Wanted: the gear on the motor shaft of a small servo, the first of four reductions.

Heights are from the motor's front face, in mm.

- Shaft: 1.2 across, ends at 3.8, with a straight knurl 1.26 across from 1.4 to 3.5. The far shaft end lies inside the motor's rear boss, which is closed.
- Fixed deck surface round the shaft: 1.3.
- Mating wheel: acetal, 39 teeth, module 0.3, 20°, profile shift -0.4; axis 7.05 away; teeth from 1.6 to 2.7, floating 0.15 either way.
- 5.5 mN·m at stall, 16,400 rpm unloaded, reversing often.
- Greased, indoors; 50,000 a year.

It must never slip on the shaft.

Centre distance and mating wheel leave one tooth count: 2 x 7.05 / 0.3 - 39 = 8. So few teeth would be deeply undercut, hence a profile shift of +0.4, which also matches the wheel.

The wall between tooth root and bore is only 0.35 mm. It has to hold a press fit for life, and a plastic would creep there; brass holds it and cuts cleanly. The blank is turned, drilled and parted off in one holding, so that bore and outside run true, then hobbed.

The bore is 1.19 mm. The knurl's crests stand 0.07 mm over it and bite in against 5.5 / 0.6 = 9 N at the shaft's surface. The wheel needs only 1.4 mm of teeth with its float, but I make the pinion 2.4 mm long to cover the whole knurl. It starts 0.1 mm above the deck and ends level with the shaft. A small chamfer at the motor end leads it on. On the finished motor nothing can reach the far shaft end to support it, so the motor's maker presses the pinion on before the rear cap is fitted, with that end supported.

CAD program (CadQuery, mm):

```python
"""Pinion. Z = 0 is its motor end, 1.4 from the motor's front face; Z points away from the motor."""

import math
import cadquery as cq

STAGES = [(0.3, 8, 39, 0.4, 1.25, 20, 0.16), (0.35, 8, 35, 0.4, 1.25, 20, 0.16), (0.4, 8, 32, 0.3, 1.22, 25, 0.2), (0.6, 8, 25, 0.3, 1.2, 25, 0.15)]
PINION_ADDENDUM, ROOT_ROUND = 0.9, 0.4  # in modules
PINION_THINNING = [0.08, 0.08, 0.06, 0.06]  # each pinion's share of the backlash, in modules, which leaves a land on its tips; the wheel takes the rest
FLOAT = 0.1
PINION_LENGTH = 2.4
PINION_BORE = 1.19


def spur(module, teeth, shift, addendum, dedendum, pressure_angle, thinning):
    """An involute spur gear's section with fully rounded roots, and a tooth on +X."""
    alpha, pitch = math.radians(pressure_angle), module * teeth / 2
    base, root, tip = pitch * math.cos(alpha), pitch + module * (shift - dedendum), pitch + module * (shift + addendum)
    involute = lambda angle: math.tan(angle) - angle
    half = lambda r: (math.pi / 2 + 2 * shift * math.tan(alpha) - thinning) / teeth + involute(alpha) - involute(math.acos(min(base / r, 1)))
    polar = lambda r, angle: (r * math.cos(angle), r * math.sin(angle))
    foot, step = max(base, root + ROOT_ROUND * module), 2 * math.pi / teeth
    r1, r2, r3, r4 = [foot + part * (tip - foot) for part in (0.12, 0.35, 0.65, 1)]

    section = cq.Workplane("XY").moveTo(*polar(foot, -half(foot)))
    for turn in (k * step for k in range(teeth)):
        flank = lambda r, side: polar(r, turn + side * half(r))
        section = (
            section
            .threePointArc(flank(r1, -1), flank(r2, -1))
            .threePointArc(flank(r3, -1), flank(r4, -1))
            .threePointArc(polar(tip, turn), flank(r4, 1))
            .threePointArc(flank(r3, 1), flank(r2, 1))
            .threePointArc(flank(r1, 1), flank(foot, 1))
            .threePointArc(polar(root, turn + step / 2), polar(foot, turn + step - half(foot)))
        )
    return section.close()


def pinion_teeth(stage):
    module, teeth, _, shift, *form, _ = STAGES[stage]
    return spur(module, teeth, shift, PINION_ADDENDUM, *form, PINION_THINNING[stage])


pinion = (
    pinion_teeth(0)
    .extrude(PINION_LENGTH)
    .faces(">Z").workplane(origin=(0, 0, 0))
    .hole(PINION_BORE)
)

# lead-in at the bore's motor end
pinion = pinion.faces("<Z").edges(cq.selectors.NearestToPointSelector((0, 0, 0))).chamfer(FLOAT)

result = pinion
```
